This piece ties a drone's right fin and rear leg to the rim of its ring wing. Datum: ground under the ring's centre; x right, y aft, z up, mm.

- Fin and leg share a plane canted 30° outward through x 258, z 58.
- Leg: level face at z 124, y 116 to 223, 17 thick; 6 × 40 tubes in that plane at y 148 and 184. All tubes are 6061-T6 with a 0.5 wall.
- Fin: face sloping from y 158, z 234 to y 258, z 181, about 14 thick; 6 × 40 tubes at (351, 192, 216) and (342, 222, 200), along (0.58, 0.45, 1).
- Ring: radius 350, oval section 60 to 72 in chord and 18 to 19 deep. Its rim climbs from z 164 to 200 between 92° and 136° from the nose. A slot 4.4 wide and 4.2 deep is at (336, 96, 174), 24° aft of x.

Landing puts 100 N upward on the foot at (253, 131, 0). Cruise air flows over it. 40 a year.

The foot stands 43 mm inboard of the leg's joint, so landing brings 4.3 N m there. Shared by the two tubes alone that is about 195 MPa, which 6061 tube stands; the glued faces help.

The shape follows three neighbours at odd angles and is hollow, so I print it in PA12 and paint it. The body is a streamlined pod that swallows the rim, cut to the ring's section with a 0.2 mm glue line. A key 4 mm wide and 8 mm high enters the ring's slot and fixes the position while the glue sets.

Behind the key the round rim curves away from the straight fin. A 2.4 mm web fills that corner and lengthens the bond. Walls are about 0.9 mm, and thicker where the fairing runs out thin. Ahead of y 80 the nose is solid. Sleeves hold the tubes, and a 6 mm hole between each pair lets the powder out.

CAD program (CadQuery, mm):

```python
"""Fin fairing right."""

import math
import cadquery as cq

WALL = 0.8  # of sleeves and their webs; the skin has at least 0.12 more
RIB = 1.0  # ribs and frames
BOND = 0.2
SEAT_GAP = 0.2  # glue line round the tubes in their printed sockets
VENT_D = 6  # lets the powder out of hollows
JOINER_D = 6
JOINER_L = 40
RING_R = 350
RING_CHORD = (102, 60, 87)
RING_HEIGHT = (156, 165, 231)
RING_DEPTH = (19, 18, 20)
RING_SLOPE = (6.5, -3.5, -13)  # outer edge up
RIM_KEY_AT, RIM_KEY = 106, (4, 4, 8)  # angle; depth, width and height of the key that locates a fairing on the rim
FIN_FOOT, FIN_CANT = (258, 58), 30  # x, z of a point in the fin's plane, and its lean outward
LEG_TOP = 124  # z of the joint between leg and fairing
FAIRING_ROWS = [  # upright sections: lower and upper end (y, z, outboard of the fin's plane), thickness
    ((42, 165.5, 27), (42, 168.5, 27), 3), ((54, 162, 23), (54, 173, 26), 10), ((74, 156, 16), (74, 181, 22), 15), ((96, 146, 8), (99, 192, 17), 18),
    ((110, 129, 2), (124, 207, 10), 19), ((119, 104, 0), (149, 227, 3), 19.5), ((135, 85, 0), (180, 246, 1), 19.5), ((160, 78, -1), (215, 246, 2), 17.5),
    ((185, 80, -2), (248, 235, 3), 12.5), ((201, 90, -2), (268, 220, 4), 6.5), ((210, 97, -2), (276, 211, 4), 2)]
STRAKE_SOLID = 80  # y before which the fairing's nose is solid
ROOT_TOP = ((158, 234), (258, 181))  # y, z of the slanted joint between fairing and fin
FIN_JOINERS, FIN_JOINER_SWEEP, LEG_JOINERS = (192, 222), 0.45, (148, 184)  # y
FAIRING_SEAT = (92, 136)  # angles of the ring between which its rim lies in the fairing
GUSSET = [(326, 112), (336, 228), (279, 192), (298, 150)]  # plan of the web from the fairing to the rim
GUSSET_AT, GUSSET_SLOPE, GUSSET_T = (310, 185, 183), 10, 2.4
BIG = 1000  # size of the blocks that trim the fairing


def sin(a):
    return math.sin(math.radians(a))


def cos(a):
    return math.cos(math.radians(a))


def tan(a):
    return math.tan(math.radians(a))


def oval(centre, along, across):
    """A smooth closed outline with the half axes along and across.
    Its quarters meet at slightly unlike speeds, so that a loft joins quarter to quarter."""
    point = lambda a: centre + along * cos(a) + across * sin(a)
    way = lambda a: (point(a + 0.01) - point(a - 0.01)) * (22.5 / 0.02)
    edges = [
        cq.Edge.makeSpline(
            [point(a + 22.5 * k) for k in range(5)],
            tangents=[way(a), way(a + 90) * 1.001],
            parameters=[float(k) for k in range(5)],
            scale=False,
        )
        for a in (0, 90, 180, 270)
    ]
    return cq.Wire.assembleEdges(edges)


def around(values, angle):
    """The value at an angle, on a cosine curve through those at nose, beam and tail."""
    nose, beam, tail = values
    return (nose + 2 * beam + tail) / 4 + (nose - tail) / 2 * cos(angle) + (nose - 2 * beam + tail) / 4 * cos(2 * angle)


def ring_point(angle, radius):
    """A point on the ring's chord line."""
    from_middle = radius - RING_R + around(RING_CHORD, angle) / 2
    return cq.Vector(radius * sin(angle), -radius * cos(angle), around(RING_HEIGHT, angle) + from_middle * tan(around(RING_SLOPE, angle)))


def ring_stations(start, end):
    steps = max(round((end - start) / 10), 4)
    return [start + (end - start) * k / steps for k in range(steps + 1)]


def ring_section(angle, grow):
    """The ring's outline at an angle, grown by grow."""
    centre = ring_point(angle, RING_R - around(RING_CHORD, angle) / 2)
    return oval(centre, ring_point(angle, RING_R + grow) - centre, cq.Vector(0, 0, around(RING_DEPTH, angle) / 2 + grow))


def ring_skin(start, end, grow):
    """The ring between two angles, grown by grow."""
    return cq.Workplane(obj=cq.Solid.makeLoft([ring_section(angle, grow) for angle in ring_stations(start, end)]))


def fin_x(z):
    return FIN_FOOT[0] + (z - FIN_FOOT[1]) * tan(FIN_CANT)


def fairing_skin(wall=0.0):
    """The fairing where a fin crosses the ring's rim, before its joints are cut, or the room inside a wall."""
    sections = []
    for *ends, thick in FAIRING_ROWS[1:-1] if wall else FAIRING_ROWS:
        low, high = (cq.Vector(fin_x(z) + out, y, z) for y, z, out in ends)
        along, side = (high - low) * 0.5, wall * (1.5 if thick < 15 else 1)  # more where the fairing runs out
        across = cq.Vector(along.z, 0, -along.x).normalized() * (thick / 2 - side)
        sections.append(oval(low + along, along - along.normalized() * (4 * wall), across))
    return cq.Workplane(obj=cq.Solid.makeLoft(sections))


def joiner_boss(plane):
    """A sleeve round a joiner tube, on a web along its plane's y."""
    sleeve = cq.Workplane(plane).cylinder(JOINER_L + 2 * (RIB + SEAT_GAP), JOINER_D / 2 + SEAT_GAP + WALL)
    return sleeve.union(cq.Workplane(plane).box(WALL, 5 * JOINER_D, JOINER_L))


def rim_key():
    """On the ring's right edge; x points the way that the fairing comes from."""
    turn = sum(FAIRING_SEAT) / 2 - 90
    return cq.Plane(ring_point(RIM_KEY_AT, RING_R), xDir=(cos(turn), sin(turn), 0), normal=(0, 0, 1))


def fin_joint():
    """Between fairing and fin; z points into the fin."""
    (y0, z0), (y1, z1) = ROOT_TOP
    return cq.Plane((0, y0, z0), xDir=(1, 0, 0), normal=(0, z0 - z1, y1 - y0))


def between_joints(inset=0.0):
    """The space from the leg's joint up to the fin's, less an inset at both."""
    above_leg = cq.Workplane("XY", origin=(0, 0, LEG_TOP + inset)).rect(BIG, BIG).extrude(BIG / 2)
    below_fin = cq.Workplane(fin_joint()).workplane(offset=-inset).rect(BIG, BIG).extrude(-BIG / 2)
    return above_leg.intersect(below_fin)


def fin_plane(y, z, sweep=0.0, out=0.0):
    """Across the fin at a point in its plane: z along its span, y through its thickness."""
    span, through = cq.Vector(tan(FIN_CANT), sweep, 1), cq.Vector(cos(FIN_CANT), 0, -sin(FIN_CANT))
    return cq.Plane((fin_x(z) + out, y, z), xDir=through.cross(span), normal=span)


def on_fin_joint(y):
    (y0, z0), (y1, z1) = ROOT_TOP
    return fin_plane(y, z0 + (z1 - z0) * (y - y0) / (y1 - y0), FIN_JOINER_SWEEP, out=2)


def fin_joiners():
    return [on_fin_joint(y) for y in FIN_JOINERS]


def leg_joiners():
    return [fin_plane(y, LEG_TOP) for y in LEG_JOINERS]


def fin_holes(joiners):
    """Seats of a joint's two tubes, and the vent between them."""
    first, second = joiners
    middle = cq.Plane((first.origin + second.origin) * 0.5, xDir=first.xDir, normal=first.zDir)
    holes = cq.Workplane(middle).cylinder(2 * VENT_D, VENT_D / 2)
    for plane in joiners:
        holes = holes.union(cq.Workplane(plane).cylinder(JOINER_L + 2 * SEAT_GAP, JOINER_D / 2 + SEAT_GAP))
    return holes


def make_fairing_right():
    behind_nose = cq.Workplane("XZ", origin=(0, STRAKE_SOLID, 0)).rect(BIG, BIG).extrude(-BIG / 2)
    room = (
        fairing_skin(WALL + 0.12)
        .intersect(behind_nose)
        .intersect(between_joints(RIB))
        .cut(ring_skin(*FAIRING_SEAT, BOND + 1.5 * RIB))
    )
    for plane in fin_joiners() + leg_joiners():
        room = room.cut(joiner_boss(plane))

    web = cq.Plane(GUSSET_AT, xDir=(1, 0, 0), normal=(0, -sin(GUSSET_SLOPE), cos(GUSSET_SLOPE)))
    gusset = (
        cq.Workplane(web)
        .polyline([(x - GUSSET_AT[0], y - GUSSET_AT[1]) for x, y in GUSSET])
        .close()
        .extrude(GUSSET_T / 2, both=True)
    )
    key = cq.Workplane(rim_key()).center((RIB - RIM_KEY[0]) / 2, 0).box(RIM_KEY[0] + RIB, *RIM_KEY[1:])

    return (
        fairing_skin()
        .intersect(between_joints())
        .union(gusset.intersect(between_joints()))
        .cut(ring_skin(*FAIRING_SEAT, BOND))
        .cut(room)
        .cut(fin_holes(fin_joiners()))
        .cut(fin_holes(leg_joiners()))
        .union(key)
    )


result = make_fairing_right()
```
